Fine, hand-set control of air leaving a small cylinder is this needle's job, at up to 1.0 MPa. From the edge of the 2 mm orifice that it must shut, going outward: a 3.5 mm bore, to be sealed by a 1.8 x 1 mm O-ring, is straight from 0.45 to 5.9 mm; a fixed cap with an M3 x 0.35 thread spans 6.6 to 9.4 mm; a lock nut 2.4 mm high runs on the same thread outside it. A knob with a 2.0 mm blind hole, 3.2 mm deep, is pressed on last. The needle enters the cap from below, must have eight turns of travel and must not come out. About 0.28 mm² should be open at four turns. Make 20,000 a year.

Eight turns at 0.35 mm give 2.8 mm of lift, and the point is shaped to use it. It is turned in C360 brass, thread and plunger first and the slim taper last.

The taper is 1.91 mm across at 1.4 mm below the seat. After four turns that section stands in the orifice and leaves π/4 x (2² − 1.91²) = 0.28 mm². Further out it thins to 1.2 mm, then leaves the orifice for free flow. A 45 degree cone above the taper shuts on the orifice edge.

The 3.4 mm plunger carries the O-ring in a groove with a 1.9 mm root. Its top lies at 3.8 mm when shut, so it meets the cap at 6.6 mm, after exactly eight turns. The ring stays in the straight bore throughout.

Above the thread is a knurled pin, 2.03 mm over the knurl and 2.8 mm long, that grips the knob by 0.03 mm. The model draws it smooth, so the knurl must be called for when it is made: a smooth pin would stretch the knob's hole by up to 1.5%, well past yield.

The model, in CadQuery:

```python
"""Needle, drawn shut. The orifice's edge is z = 7, and outward is +z."""

import cadquery as cq

SMALL_EDGE = 0.2
STEM_FLANGE_TOP = 1.6
BARREL_L = 9.3
BARREL_PLAY = 0.1
BARREL_MID = STEM_FLANGE_TOP + BARREL_PLAY + BARREL_L / 2
HEX_L = 4.2
HEX_AT = BARREL_MID + BARREL_L / 2 + BARREL_PLAY
ORIFICE_D = 2
VALVE_SEAT = 7
NEEDLE_BORE = 3.5
NECK_L = 1
STEM_TOP = HEX_AT + HEX_L + NECK_L
CAP_L = 2.8
CAP_TOP = STEM_TOP + 0.1  # the lock nut bears on the cap
CAP_FOOT = CAP_TOP - CAP_L
NEEDLE_THREAD, NEEDLE_PITCH, NEEDLE_TURNS = 3, 0.35, 8  # M3 x 0.35; the plunger under the cap keeps the needle from being lost
NEEDLE_LIFT = NEEDLE_PITCH * NEEDLE_TURNS
TAPER = [(1.2, 2.4), (1.8, 2), (1.91, 1.4), (1.97, 0.015)]  # diameters and depths under the seat: 0.28 mm2 open at four turns, 0.47 at five
SHANK_D = 2.5  # the cone from the taper up to it shuts
PLUNGER_D, PLUNGER_L, PLUNGER_TOP = NEEDLE_BORE - 0.1, 2.4, CAP_FOOT - NEEDLE_LIFT
NEEDLE_RING_D, NEEDLE_RING_W, NEEDLE_RING_AT = 1.9, 1.3, PLUNGER_TOP - 2  # for an O-ring 1.8 x 1
NEEDLE_RELIEF_D, NEEDLE_RELIEF_W = 2.5, 0.9
LOCK_H = 2.4
KNOB_AT = CAP_TOP + LOCK_H + 0.7  # the needle seats before its knob meets the lock nut
KNOB_BORE = 2
KNOB_GRIP = 0.03
KNOB_PIN_L = 2.8


def half_section(points):
    """The face that is revolved about z, from (diameter, z) corners."""
    return cq.Workplane("XZ").polyline([(d / 2, z) for d, z in points]).close()


def groove(d, root, z, width):
    """Corners of a square groove from z upward, in a cylinder of diameter d."""
    return [(d, z), (root, z), (root, z + width), (d, z + width)]


NEEDLE_POINT = [*((d, VALVE_SEAT - depth) for d, depth in TAPER), (SHANK_D, VALVE_SEAT + (SHANK_D - ORIFICE_D) / 2), (SHANK_D, PLUNGER_TOP - PLUNGER_L)]

pin, foot, top = KNOB_BORE + KNOB_GRIP, PLUNGER_TOP - PLUNGER_L, KNOB_AT + KNOB_PIN_L
needle = half_section([
    (0, NEEDLE_POINT[0][1]), *NEEDLE_POINT, (PLUNGER_D, foot), *groove(PLUNGER_D, NEEDLE_RING_D, NEEDLE_RING_AT, NEEDLE_RING_W), (PLUNGER_D, PLUNGER_TOP),
    (NEEDLE_RELIEF_D, PLUNGER_TOP), (NEEDLE_RELIEF_D, PLUNGER_TOP + NEEDLE_RELIEF_W), (NEEDLE_THREAD, PLUNGER_TOP + NEEDLE_RELIEF_W),
    (NEEDLE_THREAD, KNOB_AT - SMALL_EDGE), (NEEDLE_THREAD - 2 * SMALL_EDGE, KNOB_AT), (pin, KNOB_AT),
    (pin, top - SMALL_EDGE), (pin - 2 * SMALL_EDGE, top), (0, top),
]).revolve(360, (0, 0, 0), (0, 1, 0))

result = needle
```
